In the nozzle of a fire monitor, a central baffle hangs on a 16 mm stem, and this part holds the stem's rear end, which has an M8 thread, in the middle of the stream. It sits in a bore of 72.2 mm, gripped lengthwise between two faces 15 mm apart whose openings are 63 mm behind and 65 mm in front. Water at 8 bar pushes the 72 mm baffle forward with up to 3.3 kN, and 40 L/s must pass with little disturbance on its way to a ring gap of 1,280 mm²; 60 are needed a year.

Holding a centre and letting water by calls for a wheel: a rim, a hub and a few thin arms. Three arms are the fewest that keep the stem steady in every direction, and each one fewer leaves less wake in the jet.

I turn the disc from stainless 304, 71.9 mm across and 15 mm thick, so it centres in the bore and fills the gap. Three windows are then milled through. They leave about 1,950 mm², half as much again as the ring gap, so the nozzle and not the spider sets the flow.

The arms are 6.5 mm wide across the stream and the full 15 mm deep along it, which puts the metal where the push bends them. Each carries 1.1 kN over 19 mm. Even reckoned as free cantilevers they see 1,100 x 19 / (6.5 x 15² / 6) = 86 MPa. The 22 mm hub seats the stem, and an 8.2 mm hole takes its M8 screw. Window corners of 6.5 mm radius suit a stout cutter.

The model, in CadQuery:

```python
"""Spider."""

import cadquery as cq

G_HOSE_CORE = 72.2
SPIDER_T = 15
STEM_HOLE = 8.2
SPIDER_D = G_HOSE_CORE - 0.3
SPIDER_BLANK = [(STEM_HOLE, 0), (SPIDER_D - 1, 0), (SPIDER_D, 0.5), (SPIDER_D, SPIDER_T - 0.5), (SPIDER_D - 1, SPIDER_T), (STEM_HOLE, SPIDER_T)]


def half_section(*corners):
    """Half the section of a round piece, from (diameter, z)."""
    return cq.Workplane("XZ").polyline([(d / 2, z) for d, z in corners]).close()


def spider_windows():
    spokes = cq.Workplane("XY").polarArray(20, 0, 360, 3).rect(24, 6.5).extrude(SPIDER_T)
    return (
        cq.Workplane("XY")
        .circle(30)
        .circle(11)
        .extrude(SPIDER_T)
        .cut(spokes)
        .edges("|Z")
        .fillet(6.5)
    )


spider = half_section(*SPIDER_BLANK).revolve(360, (0, 0, 0), (0, 1, 0))
spider = spider.cut(spider_windows())

result = spider
```
